On the back of a wearable support harness, a strap runs slantwise from a plate above the belt to the belt's left side. It holds the belt up.

- Upper end: a plate with a slot of 28 x 4 mm and a bar 10 mm wide and 1.9 mm thick.
- Lower end: a wire link, 3 mm thick, with room for 25 mm webbing.
- From the slot's edge to the link is about 129 mm at the shortest. The wearer must be able to let it out by 115 mm or more, without tools.
- A three-bar slide and a keeper clip, both for 25 mm webbing, are available.
- The pull can reach 250 N.
- No loose end may hang where it could catch.

Sweat and washing are normal; 800 are needed a year.

One end never moves and the other has to adjust, so the strap gets a fixed loop above and a running loop below. It is a single piece of 25 mm webbing, 1 mm thick and about 395 mm long.

The upper loop goes round the plate's bar and is closed by two 4 mm rivets through both layers, 12 mm apart. The loop's legs share 250 N, so each rivet takes about 63 N.

At the bottom the webbing turns round the link and comes back up. The slide grips both layers 38 mm above the link, so pulling the tail shortens the strap and tilting the slide lets it out. The tail holds about 130 mm of reserve.

Left free, that much webbing would catch. It is folded to and fro in lengths of 43 mm, and the folds lie flat against the strap under the keeper.

With a plain end, a wearer who lets the tail out beyond its reserve draws it right through the slide, and that side of the belt drops. So the end is turned over twice by 12 mm and sewn once the slide and keeper are on. This hem takes 31 mm of webbing, turns included. It is three layers thick, which makes four with the strap beside it, and the slide has room for two. The hem lies above the keeper, and the reserve of about 130 mm is what the tail lets out before the hem meets the slide.

CAD program (FreeCAD, mm):

```python
"""Left hip strap.

It is drawn lying along x: the slot's edge is at x = 0, and +x leads down to the link. +z points to the wearer's back; the loops and folds lie on the other side.
"""

import math
import FreeCAD as App
import Part
from FreeCAD import Vector

X, Y, Z = Vector(1, 0, 0), Vector(0, 1, 0), Vector(0, 0, 1)


def pos(x, y, z=0):
    return App.Placement(Vector(x, y, z), App.Rotation())


def rot(axis, angle):
    return App.Placement(Vector(), App.Rotation(axis, angle))


HIP_Z = 297  # the hip axis, above the floor
HIP_X = 181  # mid-plane of a hip unit
SPLAY = 3  # the hip units hang outward
STAY_BACK = 19  # the stays stand behind the hip axis, so that the hip units fold up in front of them
HOUSING_HALF = 15
MOUNT_GAP = 0.2
MOUNT_T = 11.8
BRACKET_T, BRACKET_R = 1.9, 2.5
ARM_ROOT = 54
ARM_LEAN = 20
ARM_EYE = (37, 103)
WEBBING, WEBBING_T = 25, 1
BAR_W = 5
BAR_T = 2
JUNCTION_T = 1.9
JUNCTION_BAR = 10
LOWER_JUNCTION_Z = 240  # above the hip axis
HIP_ARM = (44, -27, -53)  # an arm's end (x, z) and its heading
RIVET_D, RIVET_AT, RIVET_EDGE = 4, 21, 6.5
LINK_WIRE = 3
LINK_L = 20
HIP_SLIDE_AT = 38
HIP_FOLD = 43
HEM = 12
HARNESS_Y = ARM_EYE[0] - STAY_BACK  # the back harness hangs in the plane of the belt's eyes, just behind the stays
MOUNT_X = -(HOUSING_HALF + MOUNT_GAP)
BRACKET_X = MOUNT_X - MOUNT_T - BRACKET_T
HIP = pos(HIP_X, -STAY_BACK, HIP_Z) * rot(Y, -SPLAY)
FORWARD = rot(X, 90)
SIDEWAYS = rot(Vector(1, 1, 1), 120)  # a flat piece on the wearer's side

BELT = HIP * pos(BRACKET_X, 0, 0) * SIDEWAYS  # the bracket's inner face
ARM_BEND = math.radians(ARM_LEAN) * (BRACKET_R + 0.43 * BRACKET_T)  # the flat length that the arm's bend takes up

LOWER_JUNCTION = pos(0, HARNESS_Y + JUNCTION_T / 2, HIP_Z + LOWER_JUNCTION_Z) * FORWARD
ON_BAR = pos(-BAR_W, 0, (JUNCTION_T + BAR_T) / 2 + 0.1)  # where a strap lies that loops round an arm's end


def loop(before=0, bar=JUNCTION_BAR, thick=BAR_T):
    """Rows round a bar that lies under the strap, and back onto the strap, where the lap is sewn, riveted or held by a slide."""
    return [(before, -180, thick / 2 + 0.1), (bar + 1, -30, 1.5), (2 * thick - 1, 30, 1.5)]


def strap_run(rows, way):
    """The edges of the strap's section along these rows (straight, angle, radius), and across its end."""
    place = rot(Z, 90 - 90 * way)
    edges = []
    for straight, angle, radius in rows[:-1]:
        axis = WEBBING_T + radius if angle > 0 else -radius
        centre = place * pos(straight, 0, axis)
        for z in (0, WEBBING_T):
            if straight:
                edges.append(Part.LineSegment(place.multVec(Vector(0, 0, z)), place.multVec(Vector(straight, 0, z))).toShape())
            points = [(centre * rot(Y, -share * angle)).multVec(Vector(0, 0, z - axis)) for share in (0, 0.5, 1)]
            edges.append(Part.Arc(*points).toShape())
        place = centre * rot(Y, -angle) * pos(0, 0, -axis)
    corners = [(0, 0), (rows[-1], 0), (rows[-1], WEBBING_T), (0, WEBBING_T)]
    points = [place.multVec(Vector(x, 0, z)) for x, z in corners]
    for start, end in zip(points, points[1:]):
        edges.append(Part.LineSegment(start, end).toShape())
    return edges


# on its inner face, at its eye
ARM = BELT * pos(ARM_EYE[0], ARM_ROOT - ARM_BEND / 2, -BRACKET_R) * rot(X, -ARM_LEAN) * pos(0, ARM_EYE[1] - ARM_ROOT - ARM_BEND / 2, BRACKET_R)
HIP_STRAP = LOWER_JUNCTION * pos(HIP_ARM[0], HIP_ARM[1]) * rot(Z, HIP_ARM[2]) * ON_BAR
LINK = (ARM * pos(0, 0, BRACKET_T / 2)).Base - Vector(0, (BAR_T - LINK_WIRE) / 2, 0)
HIP_L = (LINK - HIP_STRAP.Base).Length - LINK_L

behind = [*loop(), 13]
ahead = [
    *loop(HIP_L, BAR_W, LINK_WIRE),
    (HIP_SLIDE_AT + 4 + HIP_FOLD, 180, 1),
    (HIP_FOLD, -180, 1),
    (HIP_FOLD, 180, 1),
    (HEM, 180, 0.3),
    HEM,
]  # its free end is turned over twice and sewn, to stop at the slide

edges = strap_run(behind, -1) + strap_run(ahead, 1)
section = Part.Face(Part.Wire(Part.sortEdges(edges)[0]))
section.translate(Vector(0, -WEBBING / 2, 0))
strap = section.extrude(Vector(0, WEBBING, 0))

# the rivets go through the strap and its lap
for way in (-1, 1):
    rivet = Part.makeCylinder(RIVET_D / 2, 10, Vector(RIVET_AT, way * (WEBBING / 2 - RIVET_EDGE), -5))
    strap = strap.cut(rivet)

result = strap
Part.show(result)
```
